Design the piece that ties a drone's landing leg to its foot. Two of them sit on each leg, 42 mm apart in height.
- The leg is an upright aluminium tube, 40 mm outside with a wall of only 0.6 mm. Its axis is the datum.
- The foot is a pair of upright sheet plates, one each side of the leg, with inner faces 48 mm apart. The part must also keep them at that distance.
- Both plates have holes for M4 bolts, 24.5 mm to either side of the axis.
- In a drifting landing each piece pushes across the leg with up to 1.7 kN.
- It must grip without a hole in the tube and without denting it, and come off for repair.
- Mass counts. 120 a year.

One piece can grip the tube and space the plates if the plates' own bolts close it. I mill it from 6061 bar: 58 mm wide, 48 mm from plate to plate, and 8 mm thick along the leg.

The bore is 40.15 mm, so the clamp slides on freely. A 1.5 mm slit on one side lets that side's bolt draw it shut. Taking up the play needs only about 0.5 mm of the slit (0.15 x π). The bolt is tightened by torque, since the thin tube would dent.

A solid block would be mostly idle metal. So the seat is a 2 mm ring between two posts, each 8 mm wide, and the rest between the ring and the plates is cut away. The posts carry the bolts and hold the plates apart. Fillets of 3.3 mm join ring to post, where the side push enters.

CAD program (FreeCAD, mm):

```python
"""Leg clamp."""

import math

import FreeCAD as App
import Part
from FreeCAD import Vector

SIDES = (-1, 1)
M4_CLEAR = 4.5
LEAD_IN = 0.5
CLAMP_PLAY = 0.15  # in each slit bore, until its screws are tightened
CLAMP_SLIT = 1.5
CLAMP_RING = 2
CLAMP_BLEND = 3.3
LEG_D = 40
LEG_CLAMP_W = 58
LEG_CLAMP_T = 8
LEG_CLAMP_BOLT = 24.5
FOOT_GAP = 48
LEG_CLAMP_SPAN = 42


def holes(shape, xs, d, length=400):
    """Through holes along Y."""
    for x in xs:
        shape = shape.cut(Part.makeCylinder(d / 2, length, Vector(x, -length / 2, 0), Vector(0, 1, 0)))
    return shape


def bore(shape, top, d, depth, lead_in=LEAD_IN):
    """A flat-bottomed bore into the face at height top, with its lead-in chamfer."""
    shape = shape.cut(Part.makeCylinder(d / 2, depth, Vector(0, 0, top - depth)))
    return shape.cut(Part.makeCone(d / 2, d / 2 + lead_in, lead_in, Vector(0, 0, top - lead_in)))


def hollows(tube_d, span, ring=CLAMP_RING):
    """What is cut away between two bolt posts, over and under the ring that seats the tube."""
    x = span / 2
    r = tube_d / 2 + ring

    # centre of the blend that touches both the post and the ring
    cx = x - CLAMP_BLEND
    cy = math.sqrt((r + CLAMP_BLEND) ** 2 - cx**2)
    angle = math.atan2(cy, cx)
    middle = (angle - math.pi) / 2
    ring_x, ring_y = r * math.cos(angle), r * math.sin(angle)
    mid_x = cx + CLAMP_BLEND * math.cos(middle)
    mid_y = cy + CLAMP_BLEND * math.sin(middle)

    edges = [
        Part.LineSegment(Vector(-x, tube_d, 0), Vector(-x, cy, 0)),
        Part.Arc(Vector(-x, cy, 0), Vector(-mid_x, mid_y, 0), Vector(-ring_x, ring_y, 0)),
        Part.Arc(Vector(-ring_x, ring_y, 0), Vector(0, r, 0), Vector(ring_x, ring_y, 0)),
        Part.Arc(Vector(ring_x, ring_y, 0), Vector(mid_x, mid_y, 0), Vector(x, cy, 0)),
        Part.LineSegment(Vector(x, cy, 0), Vector(x, tube_d, 0)),
        Part.LineSegment(Vector(x, tube_d, 0), Vector(-x, tube_d, 0)),
    ]
    over = Part.Face(Part.Wire([edge.toShape() for edge in edges]))
    under = over.rotated(Vector(0, 0, 0), Vector(0, 0, 1), 180)
    return [over, under]


tube_d = LEG_D
size = (LEG_CLAMP_W, FOOT_GAP, LEG_CLAMP_T)
bolt = LEG_CLAMP_BOLT
hole_d = M4_CLEAR
cut_away = hollows(LEG_D, LEG_CLAMP_SPAN)

width, height, thickness = size
part = Part.makeBox(width, height, thickness, Vector(-width / 2, -height / 2, -thickness / 2))
for face in cut_away:
    part = part.cut(face.translated(Vector(0, 0, -thickness / 2)).extrude(Vector(0, 0, thickness)))
part = bore(part, thickness / 2, tube_d + CLAMP_PLAY, thickness)
part = part.cut(Part.makeBox(width, CLAMP_SLIT, thickness, Vector(0, -CLAMP_SLIT / 2, -thickness / 2)))
part = holes(part, [side * bolt for side in SIDES], hole_d)

result = part.removeSplitter()
Part.show(result)
```
